With this part the user switches a window robot on and off. Heights are mm above the glass, and the centre is the switch's axis. The switch's plunger, 3.5 in diameter, ends at 83.6, needs 3 N and moves 0.3. The switch's body is 6 x 6, up to 79.1, on a board at 75.6. A fixed light ring surrounds the part: an oval bore of 45 x 25 up to 81.5, then 42.6 x 22.6 up to 84.8. Only that ring keeps the part in. The cover round it follows a dome that would peak at 87 in the middle; beside the oval's ends it stands at 86.5. Wet fingers may press anywhere on the face. When the robot lies on its back on a table, it mustn't switch on. Yearly need: 60,000.

A press at the edge must work the switch, and a table must not. I mould an oval ABS cap of 42 x 22 mm, which leaves 0.3 mm all round in the ring's bore. Its raised rim lies 0.8 mm under the cover's dome, and the face inside the rim 0.6 mm deeper, so a flat table touches only the cover.

A flange 24.2 mm wide and 1.2 mm thick sits under the ring's lip with 0.3 mm of play and keeps the cap captive. Its ends are cut flat, so that the gate mark stays clear of the ring.

A socket of 3.6 mm bore sits loose on the plunger. Two legs, 6 mm to either side of it, end 0.7 mm above the board. After the 0.3 mm of travel 0.4 mm is left, so the switch clicks first. Under a press at the edge the flange's far side rises 0.3 mm to the ring's lip, and the cap then levers the plunger down. The lip also stops the rocking: with 0.3 mm up at the flange and 0.3 mm down at the plunger, the cap tilts by 0.6 mm in 12.1 mm at most, which lowers a leg's outer edge by 0.65 mm. So the legs miss the board, but by 0.05 mm only; they are there to catch the cap if the lip gives way. That is too little, since such switches vary by some 0.2 mm in height. On one that is 0.2 mm short, a leg has 0.5 mm below it, but would sink by 0.3 + 0.8 / 12.1 x 6.95 = 0.76 mm before the click. It lands first, and a press at the edge may then not work the switch. The legs must become 0.5 mm shorter, which gives them 1.0 mm even there. The face is 1.5 mm thick.

The model, in build123d:

```python
"""Button. A dished cap with a raised rim. It sits loose on the switch's plunger, captive under the light ring."""

import functools
import math
from build123d import *

DRAFT = 1.0
ROOT_R = 0.7
GATE_FLAT = 0.6
RIB = 1.2
BOARD_T = 1.6
SLIP = 0.1  # play of a moulded hole on a pin or shaft that doesn't turn in it
CROWN_Z = 87.0  # the dome's peak; 85 once the pile of the robot's cleaning pads is pressed to the glass
CROWN_ALONG, CROWN_ACROSS = (125.0, 12.0, 11.0), (45.0, 8.0)  # how far out, and how much the dome has fallen there (evenly, and more toward the ends)
BUTTON_L, BUTTON_W, BUTTON_TRAVEL = 42.0, 22.0, 0.3
BUTTON_SUNK, BUTTON_RIM, BUTTON_DISH = 0.8, 1.3, 0.6  # it lies under the crown, so that the robot can rest on its back
KEY_BOARD_Z = 74.0
KEY_BOARD_TOP = KEY_BOARD_Z + BOARD_T
BUTTON_FLANGE_Z = (80.0, 81.2)
PLUNGER_TOP = 83.6
PLUNGER_D = 3.5
BUTTON_LEG_Y = 6.0
BUTTON_OVERTRAVEL = 0.4  # left under the button's legs when the switch has clicked
CUT, KEEP = Mode.SUBTRACT, Mode.INTERSECT


def level(z):
    return Plane.XY.offset(z)


def slope(degrees):
    return math.tan(math.radians(degrees))


def cones(places, d, z0, z1, draft=DRAFT):
    """Bosses or holes of diameter d at z0 that narrow toward z1."""
    high, way = abs(z1 - z0), (0, 0, math.copysign(1, z1 - z0))
    if not draft:
        return [Solid.make_cylinder(d / 2, high, Plane((x, y, z0), z_dir=way)) for x, y in places]
    return [Solid.make_cone(d / 2, d / 2 - high * slope(draft), high, Plane((x, y, z0), z_dir=way)) for x, y in places]


def cone(d, z0, z1, draft=DRAFT):
    return cones([(0, 0)], d, z0, z1, draft)[0]


def rib(a, b, z0, z1, thick=RIB, draft=0.6):
    """A drafted rib from a to b that is rooted at z0."""
    along = (Vector(*b) - Vector(*a)).normalized()
    across, thin = Vector(-along.Y, along.X), abs(z1 - z0) * slope(draft)
    ends = lambda z, less: Wire.make_polygon([Vector(*p, z) + along * (e * less) + across * (s * (thick / 2 - less)) for p, e, s in ((a, 1, -1), (b, -1, -1), (b, -1, 1), (a, 1, 1))])
    return Solid.make_loft([ends(z0, 0), ends(z1, thin)], ruled=True)


def oval(length, width, z0, z1, draft=DRAFT, x=0.0):
    """A stadium of that size at z0 that narrows toward z1."""
    less = 2 * abs(z1 - z0) * slope(draft)
    with BuildPart() as part:
        for z, w in ((z0, width), (z1, width - less)):
            with BuildSketch(level(z)), Locations((x, 0)):
                SlotCenterToCenter(length - width, w)
        loft(ruled=True)
    return part.part


@functools.cache
def dome(depth=0.0):
    """All that lies deeper than that under the cover's crown."""
    crown = Face.make_surface_from_array_of_points([[(x, y, dome_z(x, y, depth)) for y in range(-70, 71, 14)] for x in range(-150, 151, 25)], tol=0.001)
    return Solid.extrude(crown, (0, 0, -90))


def dome_z(x, y, depth=0.0):
    (length, fall, end_fall), (width, side_fall) = CROWN_ALONG, CROWN_ACROSS
    return CROWN_Z - depth - fall * (x / length) ** 2 - end_fall * (x / length) ** 4 - side_fall * (y / width) ** 2


(foot, flange), face = BUTTON_FLANGE_Z, BUTTON_SUNK + BUTTON_DISH
with BuildPart() as part:
    add(oval(BUTTON_L, BUTTON_W, flange, CROWN_Z + 1))
    add(dome(BUTTON_SUNK), mode=KEEP)
    fillet(part.faces().sort_by(Axis.Z)[-1].edges(), 0.5)
    add(oval(BUTTON_L - 2 * BUTTON_RIM, BUTTON_W - 2 * BUTTON_RIM, CROWN_Z, flange, 6) - dome(face), mode=CUT)
    with BuildPart():  # the flange; a flat at its end keeps the gate mark off the light ring
        add(oval(BUTTON_L + 2.2, BUTTON_W + 2.2, foot, flange))
        add(rib((0, -BUTTON_W), (0, BUTTON_W), foot, flange, BUTTON_L + 2.2 - 2 * GATE_FLAT, DRAFT), mode=KEEP)
    with BuildPart(mode=CUT) as room:
        add(oval(BUTTON_L - 3, BUTTON_W - 3, foot, CROWN_Z))
        add(dome(face + 1.5), mode=KEEP)
        fillet(room.faces().sort_by(Axis.Z)[-1].edges(), ROOT_R)
    add(cone(PLUNGER_D + 2.6, CROWN_Z - face - 1, foot))
    add(cone(PLUNGER_D + SLIP, foot, PLUNGER_TOP, 0), mode=CUT)
    # legs beside the plunger catch the cap if the ring's lip gives way; they must become 0.5 shorter, to stay clear of the board until even a short switch clicks
    add(cones([(0, s * BUTTON_LEG_Y) for s in (1, -1)], 2.2, CROWN_Z - face - 1, KEY_BOARD_TOP + BUTTON_TRAVEL + BUTTON_OVERTRAVEL))

result = part.part
```
